Two shafts in line, one from a gearbox above and one to a paste screw below, need a rigid connection inside a narrow housing.

Heights are from the top of the lower shaft's bearing.
- Both shafts are Ø15 with keys 5 mm wide that stand 2 mm proud. The lower shaft ends at 37 mm, with its key from 12 to 32. The upper shaft begins at 43 mm.
- Torque is 23 N m in steady work and 60 N m at peak.
- The part rests on the bearing's inner ring, Ø15 to Ø23, and must not touch the outer ring. It also keeps the lower shaft from dropping.
- Room: Ø30 for the first 4 mm, then Ø60. The gearbox is at 81 mm.
- Windows 22 mm wide, from 7 to 69 mm, give the only access for tools.
- 1,000 a year.

A plain keyed sleeve is enough, because both shafts run in their own bearings on one line. It is turned from C45, Ø28 and 66 mm long, with a 15 mm bore and one keyway through its whole length. That gives the upper shaft 23 mm of hold.

The keys settle the material. At 60 N m the lower key's 15 mm straight part presses on the hub with 60 / 0.0085 = 7.1 kN, over 30 mm²: about 235 MPa, close to the limit for C45 and too much for mild steel. In steady work it is 90 MPa. Over the keyway 4.2 mm of wall remain at full diameter.

The lower end is turned down to Ø21, so it bears on the inner ring alone, and widens to full size over 5 mm. At Ø21 the keyway leaves only 0.7 mm of wall, and 0.4 mm at its corners. No key presses there, as the lower one starts at 12 mm, but the keyway must be broached before this end is turned down, or the broach may tear the thin wall. Two M5 set screws, at 22 and 52 mm, grip one shaft each. Both face a window.

The part in CadQuery (millimetres):

```python
"""Coupling."""

import cadquery as cq

KEYS = {11: (4, 1.5), 14: (5, 2), 15: (5, 2), 19: (6, 2.5), 45: (4, 1.5)}  # DIN 6885 keys by shaft: wide, proud; only the row for 15 is used here, and the one for 45 is smaller than the standard's
LEAD_IN = 0.5
KEY_PLAY = 0.3
COUPLING_D = 28
COUPLING_L = 66
COUPLING_SCREWS = (22, 52)

COUPLING = [(8, 0), (10.5, 0), (10.5, 1), (COUPLING_D / 2, 6), (COUPLING_D / 2, COUPLING_L - 1), (13, COUPLING_L), (8, COUPLING_L),
            (7.5, COUPLING_L - LEAD_IN), (7.5, LEAD_IN)]

wide, proud = KEYS[15]
keyway = cq.Workplane("XY").box(15 / 2 + proud + KEY_PLAY, wide, COUPLING_L, centered=(False, True, False))
screws = (
    cq.Workplane("XZ")
    .pushPoints([(0, z) for z in COUPLING_SCREWS])
    .circle(5 / 2)
    .extrude(-COUPLING_D / 2)
)

result = (
    cq.Workplane("XZ")
    .polyline(COUPLING)
    .close()
    .revolve(360, (0, 0, 0), (0, 1, 0))
    .cut(keyway)
    .cut(screws)
)
```
